A satellite's side panel, 1.6 mm laminate, is held at each upper corner by one M2 screw that goes on through a rail into a frame. I want a small piece under the screw's head that spreads the clamping force over the laminate.

Take the screw's axis and the panel's outer face as datum. The panel ends 5.5 above the screw and 5.8 to one side. A bumper pad begins 6 below the screw. When the satellite is folded, a solar wing lies over the corner with the glass of its cells 2.1 from the panel, and nothing may touch it, the screw's head included. The piece sees launch vibration and orbit. Sixteen a year.

With 2.1 mm under the solar cells, the screw's head has to disappear into the piece. A plate 1.5 thick takes the whole 1.24 mm head of a countersunk M2 and leaves 0.6 mm to the glass.

The plate is 9 × 9 mm with 1.5 mm corner radii. It presses on about 70 mm² of laminate, where a plain 4 mm screw head would press on 9. Its centre lies 1.5 above the screw, so it covers the panel's top edge by 0.5 and ends 3 mm short of the bumper pad.

Sixteen a year justify no die. The blanks are laser cut from 6061-T6 sheet, then drilled and countersunk in a jig, tumbled and painted.

CAD program (FreeCAD, mm):

```python
"""Panel clip."""

import FreeCAD as App
import Part
from FreeCAD import Vector

CLIP, CLIP_RISE = (9, 9, 1.5), 1.5
CLEAR = {2: 2.2, 2.5: 2.7, 3: 3.2}
SINK = 2.24  # ISO 10642: head over thread diameter


def bore(d, depth):
    return Part.makeCylinder(d / 2, depth, Vector(0, 0, -depth))


def countersunk(size, depth, deeper=0):
    head = SINK * size / 2 + deeper
    cone = Part.makeCone(0, head, head, Vector(0, 0, -head))
    return bore(CLEAR[size], depth).fuse(cone)


clip = Part.makeBox(*CLIP, Vector(-CLIP[0] / 2, CLIP_RISE - CLIP[1] / 2, 0))
corners = [e for e in clip.Edges if e.BoundBox.ZLength > CLIP[2] / 2]
clip = clip.makeFillet(1.5, corners)
clip = clip.cut(countersunk(2, CLIP[2]).translated(Vector(0, 0, CLIP[2])))

result = clip.removeSplitter()
Part.show(result)
```
